A hollow post on a hand-worn drive has its back and top to be covered where a 1.6 mm sensor lead comes out; the lead has a plug at least 4 mm wide at each end, and the cover must come off without unplugging it. Take the post's upper back edge as datum, at the right side seen from behind: the post is 13 mm wide with that edge rounded by 2 mm, runs 17.8 mm forward to a 1.5 mm step up and 20.5 mm down, and has M2 threads in its back 2.9 mm in from the side and 4.2 and 16.3 mm down, and one in its top 3.5 mm in and 14.2 mm forward. The lead leaves the back 7 mm in and 6.7 mm down, loads are only knocks, and 20 covers are needed a year.

Two faces at a right angle and no real load make this a bent strip: 1.5 mm 5052-H32, which bends without cracking where 6061-T6 might. The inside radius is 2 mm, the same as the post's edge, so both flanges lie flat.

The strip is 13 mm wide like the post, with 19 mm along the top and 21 mm down the back over the outside. Three 2.2 mm holes take the M2 screws.

The plug won't pass a hole that suits the lead. I cut a 3.2 mm hole for a split rubber grommet and a 2 mm slit from it to the side edge, so the lead slips in sideways and the grommet then keeps it off the metal. All of this comes from the same laser cut, before the single bend, except the upper screw hole in the back. Its edge lies only 1.1 mm from the start of the bend, where about twice the sheet, 3 mm, is usual, and bending would pull it oval; it is drilled after the bend. The free corners of both flanges, two on the top and two at the foot of the back, are rounded by 2.5 mm, since square ones could scratch a hand. Two short slots also sit in the back.

The part in build123d (millimetres):

```python
"""Lead cover, drawn where it sits on the drive: x points to the back, z up.
The brief's datum, the post's upper back edge before rounding, lies at x 36.5, z 17.5, and its side at y -19.5."""

from math import asin, atan2, cos, degrees, hypot, pi, sin
from build123d import *

LID_X, LID_Y, LID_Z, LID_T = (19, 38), (-32.5, -19.5), (-2, 19), 1.5             # the lead cover
LID_SCREW, LID_BACK_SCREWS = (22.3, -23), [(-22.4, 1.2), (-22.4, 13.3)]          # x, y on top; y, z behind
LID_HOLE, LID_HOLE_D, LID_SLIT = (-26.5, 10.8), 3.2, 2                           # the lead is laid in through the slit
CLEAR = 2.2
X, Y, Z = Vector(1, 0, 0), Vector(0, 1, 0), Vector(0, 0, 1)
CUT = Mode.SUBTRACT
UPRIGHT = (Align.CENTER, Align.CENTER, Align.MIN)
SIDE_VIEW = Plane(origin=(0, 0, 0), x_dir=X, z_dir=-Y)      # sketch in x and z


def course(circles, closed=True):
    """Tangents and arcs round circles (x, y, r), which lie to the left of the way, or to the right if r is negative.
    Each item is (start, end, centre, turn); a straight has no centre."""
    tangents = []
    for (x0, y0, r0), (x1, y1, r1) in zip(circles, [*circles[1:], *circles[:closed]]):
        a = atan2(y1 - y0, x1 - x0) - asin((r1 - r0) / hypot(x1 - x0, y1 - y0))
        tangents.append(((x0 + r0 * sin(a), y0 - r0 * cos(a)), (x1 + r1 * sin(a), y1 - r1 * cos(a)), a, (x1, y1, r1)))
    items = []
    for (start, end, a, (x, y, r)), after in zip(tangents, [*tangents[1:], tangents[0] if closed else None]):
        items.append((start, end, None, 0))
        if after and r:
            items.append((end, after[0], (x, y), (after[2] - a) % (2 * pi) if r > 0 else -((a - after[2]) % (2 * pi))))
    return items


def edges_of(items):
    return [Edge.make_line(a, b) if not c else
            Edge.make_three_point_arc(a, Vector(c) + (Vector(a) - Vector(c)).rotate(Axis.Z, degrees(turn) / 2), b) for a, b, c, turn in items]


def strip_section(circles, thickness):
    """The section of a strip whose middle runs from the first point round the circles to the last."""
    middle, sides = course(circles, False), []
    for s in (thickness / 2, -thickness / 2):
        side = []
        for a, b, c, turn in middle:
            if c:
                grow = 1 + (s if turn > 0 else -s) / hypot(a[0] - c[0], a[1] - c[1])
                side.append((*((c[0] + (p[0] - c[0]) * grow, c[1] + (p[1] - c[1]) * grow) for p in (a, b)), c, turn))
            else:
                h = atan2(b[1] - a[1], b[0] - a[0])
                side.append((*((p[0] + s * sin(h), p[1] - s * cos(h)) for p in (a, b)), None, 0))
        sides.append(side)
    right, left = sides
    back = [(b, a, c, -turn) for a, b, c, turn in left[::-1]]
    return Face(Wire(edges_of([*right, (right[-1][1], left[-1][1], None, 0), *back, (left[0][0], right[0][0], None, 0)])))


def pad(sketch, span, plane=Plane.XY, mode=Mode.ADD):
    """Extrudes a sketch between two levels over a plane; over SIDE_VIEW the levels are values of y."""
    low, high = (-span[1], -span[0]) if plane is SIDE_VIEW else span
    extrude(plane.offset(low).location * sketch, high - low, dir=plane.z_dir, mode=mode)


def boss(at, along, d, length, mode=Mode.ADD):
    with Locations(Plane(origin=at, z_dir=along)):
        Cylinder(d / 2, length, align=UPRIGHT, mode=mode)


def hole(at, along, d, depth):
    boss(at, along, d, depth, CUT)


LID_R, LID_BEND, VENT_Y, LID_VENTS = 2.5, 2, -27.5, [(6.6, 5), (3.4, 3)]         # vents: z, length

x, z, r = LID_X[1] - LID_T / 2, LID_Z[1] - LID_T / 2, LID_BEND + LID_T / 2
with BuildPart() as part:
    pad(strip_section([(LID_X[0], z, 0), (x - r, z - r, -r), (x, LID_Z[0], 0)], LID_T), LID_Y, SIDE_VIEW)
    fillet(part.edges().filter_by(Axis.Z).group_by(Axis.X)[0], LID_R)
    fillet(part.edges().filter_by(Axis.X).group_by(Axis.Z)[0], LID_R)            # the back's lower corners
    hole((*LID_SCREW, LID_Z[1]), -Z, CLEAR, LID_T)
    with BuildSketch(Plane.YZ.offset(LID_X[1])):
        with Locations(*LID_BACK_SCREWS):
            Circle(CLEAR / 2)
        with Locations(LID_HOLE):
            Circle(LID_HOLE_D / 2)
            Rectangle(LID_HOLE[0] - LID_Y[0], LID_SLIT, align=(Align.MAX, Align.CENTER))
        for height, length in LID_VENTS:
            with Locations((VENT_Y, height)):
                SlotOverall(length, LID_T)
    extrude(amount=-LID_T, mode=CUT)

result = part.part
```
